This piece is the glowing red tongue of a toy dinosaur, glued in a lower jaw that swings 16 degrees. Small fingers will pull at it.

Coordinates in mm from the jaw's pivot: X forward, Z up, symmetrical about y = 0.
- It lies on the jaw's top, a smooth hollow curve that falls from z = 2 at x = 23 to -2.7 at x = 29, -9.8 at x = 52 and -10.4 at x = 56.
- The jaw has two upright holes, 2.75 across, at x = 36 and x = 56. They go right through its top wall, which is 1.5 thick, into the hollow below.
- The lower teeth leave 21 each side of the middle at x = 27, and 14 at x = 55. On the middle they close the front at x = 69.
- With the mouth shut, the palate is at z = 12 over x = 23 and at z = 19 from x = 36 on.
- A 3 mm lamp in the throat faces forward. Its tip moves between x = 18 and 21, at z = 6 to 12.
- Yearly need: 100,000.

The lamp has to light the piece from behind, and fingers will tug at it, so it is translucent red polycarbonate, which is tough and passes light. Injection moulding gives the free shape in one shot.

It runs from x = 23, just ahead of the lamp's tip, to x = 66. At the back it is about 33 mm wide and reaches about z = 12.3, at x = 26. The shut palate is at 12 + 7 × 3/13 = 13.6 there, and clears it by over 1 mm. Toward the front it narrows to 18 mm and keeps inside the teeth.

The lamp sets the height of the back. With the mouth wide open the lamp's axis is at z = 12 and points slightly up. A back at z = 6.5 would lie 5.5 under it, and most of the beam would pass over. At the present height the axis passes about 0.5 over the back, and a little under half of the beam still enters it; the palate leaves no room for much more. As the mouth shuts, the lamp sinks to z = 6 and shines straight into the back.

The body is a shell 1.3 mm thick, or about 1.1 on the slopes of the high back and 2.1 along its crest, open below; the furrows between the scales leave at least 0.6 of it. That saves weight, lets the light spread inside and avoids sink marks, but for slight ones over the pegs, which fall in the groove, and along the crest, which fall among the scales. Its lower edge is cut to the jaw's own top line, so it sits without a gap for glue. Two 2.6 mm pegs reach 2 mm down, through the jaw's 1.5 mm wall, and take the pull sideways. A groove 1 mm deep runs along the middle, with a fine scale pattern round it.

The part in CadQuery (millimetres):

```python
"""Tongue."""

import math
import cadquery as cq

DRAFT, SLIGHT = math.tan(math.radians(1)), math.tan(math.radians(0.7))  # on walls; on bosses, ribs and bores
CHEEK = 16.5
GUM = [(85, -12.5, 0), (52, -10.5, 60), (29, -4, 30), (6.5, CHEEK, 12)]
GRAIN, FURROW = 7, 0.12  # pitch of the scales, and depth between them as a part of it
DOME = [(0.34, 0.94, 0.94), (0.64, 0.77, 0.76), (0.82, 0.58, 0.55), (0.93, 0.4, 0.3), (1, 0.22, 0)]  # run, breadth and height of a form's round end
LEAN = 0.05  # draft of the skin at its seam
TONGUE = [(26, 17.5, 25), (35, 16, 16), (46, 14, 12), (56, 11.5, 10), (62, 9, 10.5)]  # x, half width, height over TONGUE_BASE; the back is high, to catch the lamp's beam
TONGUE_BASE = -12.5
TONGUE_PEGS = [(36, -5.6), (56, -10.4)]  # where they enter the jaw
PIN = 2.6


def totals(steps):
    """The running length at the start and after each step."""
    run = [0]
    for step in steps:
        run.append(run[-1] + step)
    return run


def passed(run, s):
    """How many of the running lengths lie at or before s."""
    return sum(1 for length in run if length <= s)


def rounded(row, depth, way):
    """Rows that close a form with a dome, `depth` beyond this row."""
    xa, za, xb, zb, w, na, nb = row
    x, z, span, out = (xa + xb) / 2, (za + zb) / 2, math.hypot(xb - xa, zb - za), []
    for run, wide, high in DOME:
        dx, dz = (za - zb) * way * depth * run / span, (xb - xa) * way * depth * run / span
        out.append((x + (xa - x) * wide + dx, z + (za - z) * wide + dz, x + (xb - x) * wide + dx, z + (zb - z) * wide + dz, w * high, 2 + (na - 2) * high, 2 + (nb - 2) * high))
    return out


def even(rows, step):
    """Rows at even steps, on curves that pass through the given ones without overshoot."""
    steps = [math.hypot(max(math.dist(a[:2], b[:2]), math.dist(a[2:4], b[2:4])), a[4] - b[4]) for a, b in zip(rows, rows[1:])]
    rates = [[(v - u) / h for u, v in zip(a, b)] for a, b, h in zip(rows, rows[1:], steps)]
    slopes = [rates[0], *([2 * p * q / (p + q) if p * q > 0 else 0 for p, q in zip(a, b)] for a, b in zip(rates, rates[1:])), rates[-1]]
    run, count, out = totals(steps), max(round(sum(steps) / step), 24), []
    for i in range(count):
        k = passed(run, s := run[-1] * i / count) - 1
        t, h = (s - run[k]) / steps[k], steps[k]
        out.append([(1 + 2 * t) * (1 - t) ** 2 * a + t * (1 - t) ** 2 * h * p + t * t * (3 - 2 * t) * b + t * t * (t - 1) * h * q
                    for a, b, p, q in zip(rows[k], rows[k + 1], slopes[k], slopes[k + 1])])
    return out + [rows[-1]]


def inward(rows, wall):
    """The same rows, one wall further in."""
    out = []
    for k, (xa, za, xb, zb, w, na, nb) in enumerate(rows):
        p, q, span = rows[max(k - 1, 0)], rows[min(k + 1, len(rows) - 1)], math.hypot(xb - xa, zb - za)
        ex, ez = (xb - xa) / span, (zb - za) / span
        ahead = [abs((q[i] - p[i]) * ez - (q[i + 1] - p[i + 1]) * ex) for i in (0, 2)]
        a, b = (wall * min(math.dist(p[i:i + 2], q[i:i + 2]) / run, 1.5) for i, run in zip((0, 2), ahead))
        out.append((xa + ex * a, za + ez * a, xb - ex * b, zb - ez * b, w - wall * min(math.hypot(1, 2 * (q[4] - p[4]) / sum(ahead)), 1.5), na, nb))
    return out


def swell(x, z, relief):
    """Height of the relief at a place on the flank."""
    total = 0
    for height, reach, *line in relief:
        xs, zs = line[::2], line[1::2]
        if not (min(xs) - reach < x < max(xs) + reach and min(zs) - reach < z < max(zs) + reach):
            continue
        spots, near = list(zip(xs, zs)), reach
        for (x0, z0), (x1, z1) in zip(spots, spots[1:] or spots):
            t = min(max(((x - x0) * (x1 - x0) + (z - z0) * (z1 - z0)) / ((x1 - x0) ** 2 + (z1 - z0) ** 2 or 1), 0), 1)
            near = min(near, math.hypot(x - x0 - t * (x1 - x0), z - z0 - t * (z1 - z0)))
        total += height * (1 - (near / reach) ** 2) ** 2
    return total


def furrow(x, z, pitch):
    """Depth of the hide's pattern: scales in staggered, uneven courses, with furrows between them."""
    i, j = round(x / pitch), round(z / pitch)
    near = sorted(math.hypot(x / pitch - a - 0.25 * math.sin(7 * a + 11 * b) - b % 2 * 0.4, z / pitch - b - 0.25 * math.sin(13 * a + 5 * b))
                  for a in range(i - 2, i + 2) for b in range(j - 1, j + 2))
    return FURROW * pitch * max(1 - (near[1] - near[0]) / 0.5, 0) ** 2


def faired(points):
    return [points[0], *(tuple((a + b * 4 + c) / 6 for a, b, c in zip(*three)) for three in zip(points, points[1:], points[2:])), points[-1]]


def form(rows, ends, inset=0.0, relief=(), grain=0, step=2.5):
    """A sculpted body, standing on y = 0: a surface through its rows, `inset` under the skin, closed by domes as deep as `ends`.
    It rises from its seam without an undercut, so that it leaves a mould along Y, which is Z once the tongue is turned upright."""
    rows = [(*r[:5], *(r[5:] or (2.3,)) * 2)[:7] for r in rows]
    rows = inward(rows, inset) if inset else rows
    step = grain / 4 if grain and not inset else step
    rows, grid = even(rounded(rows[0], ends[0] - inset, -1)[::-1] + rows + rounded(rows[-1], ends[1] - inset, 1), step), []
    count = max(round(max(math.dist(r[:2], r[2:4]) * 0.6 + 1.5 * r[4] for r in rows) / step), 14)
    for row, (xa, za, xb, zb, w, na, nb) in enumerate(rows):
        half, fine, points = math.hypot(xb - xa, zb - za) / 2, [], []
        for k in range(121):
            c, n = math.cos(k * math.pi / 120), na if k < 60 else nb
            rise = math.sin(k * math.pi / 120) ** (2 / n) if 0 < k < 120 else 0
            fine.append((-(half - min(LEAN * w, half / 4) * rise) * math.copysign(abs(c) ** (2 / n), c), rise))
        run = totals(math.hypot(b[0] - a[0], (b[1] - a[1]) * w) for a, b in zip(fine, fine[1:]))
        for k in range(count + 1):
            i = min(passed(run, s := run[-1] * k / count), 120) - 1
            u, rise = (a + (b - a) * (s - run[i]) / (run[i + 1] - run[i]) for a, b in zip(fine[i], fine[i + 1]))
            x, z, fade = (xa + xb + (xb - xa) * u / half) / 2, (za + zb + (zb - za) * u / half) / 2, min(rise / 0.7, 1) * min(w / 8, 1)
            hide = -furrow(x, z, grain) * min(max(min(row, len(rows) - 1 - row) - 4, 0) / 4, 1) if grain and not inset else 0
            points.append((x, rise * w + (swell(x, z, relief) + hide) * fade * fade * (3 - 2 * fade), z))
        grid.append(faired(points))
    skin = cq.Face.makeSplineApprox([[cq.Vector(*p) for p in faired(line)] for line in zip(*grid)], tol=0, minDeg=3, maxDeg=3)
    base = cq.Face.makeFromWires(skin.outerWire())
    return cq.Workplane(obj=cq.Solid.makeSolid(cq.Shell.makeShell([skin, base])))


def shaped(points, grow=0.0):
    """The corners (x, z, radius) of an outline, moved outward by `grow`."""
    turn = math.copysign(1, sum(a[0] * b[1] - a[1] * b[0] for a, b in zip(points, points[1:] + points[:1])))
    out = []
    for a, b, c in zip(points[-1:] + points[:-1], points, points[1:] + points[:1]):
        p = cq.Vector(b[0], b[1])
        u, v = (p - cq.Vector(a[0], a[1])).normalized(), (cq.Vector(c[0], c[1]) - p).normalized()
        side, radius = u.cross(v).z, b[2]
        p = p + cq.Vector(u.y + v.y, -u.x - v.x) * (turn * grow / (1 + u.dot(v)))
        out.append((p, u, v, radius and max(radius + grow * turn * math.copysign(1, side), 0.3), abs(side) / (1 + u.dot(v))))
    return out


def outline(points, y, grow=0.0):
    """A closed wire of lines and arcs in the plane at y."""
    corners = []
    for p, u, v, radius, tangent in shaped(points, grow):
        middle = p + (v - u).normalized() * (radius * (math.hypot(1, tangent) - 1)) if radius else None
        corners.append((p - u * (radius * tangent), middle, p + v * (radius * tangent)))
    start = corners[0][2]
    path = cq.Workplane("XZ", origin=(0, y, 0)).moveTo(start.x, start.y)
    for first, middle, last in corners[1:] + corners[:1]:
        path = path.lineTo(first.x, first.y)
        if middle is not None:
            path = path.threePointArc((middle.x, middle.y), (last.x, last.y))
    return path.close().val()


def prism(points, y0, y1, grow=0.0, draft=DRAFT):
    """An outline drawn from y0 to y1; it narrows on the way by the draft, or widens if that is negative."""
    return cq.Solid.makeLoft([outline(points, y0, grow), outline(points, y1, grow - draft * abs(y1 - y0))], True)


def post(at, d, z0, z1, draft=DRAFT):
    """A round pin along Z, `d` across at z0, that narrows toward z1 by the draft."""
    length = z1 - z0
    return cq.Workplane(obj=cq.Solid.makeCone(d / 2, d / 2 - draft * length, length, cq.Vector(at[0], at[1], z0), cq.Vector(0, 0, 1)))


def whole(half):
    return cq.Workplane(obj=half.fuse(half.mirror("XZ")))


def gum():
    return prism(GUM + [(-CHEEK, CHEEK, CHEEK - 0.5), (-CHEEK, -8.5, CHEEK - 4), (0, -35, 0), (GUM[0][0], -35, 0)], 0, 40, 0.3)


def tongue_form(inset=0.0):
    groove = [(-1, 4, 30, 0, 58, 0)]
    body = form([(x, w, x, -w, h, 3.5) for x, w, h in TONGUE], (4, 4), inset, groove, grain=GRAIN - 2)
    return body.rotate((0, 0, 0), (1, 0, 0), 90).translate((0, 0, TONGUE_BASE))


tongue = tongue_form().cut(tongue_form(1.3)).cut(whole(gum()))
core = tongue_form(0.8)
for x, z in TONGUE_PEGS:
    tongue = tongue.union(post((x, 0), PIN, z - 2, 20, -SLIGHT).intersect(core))

result = tongue
```
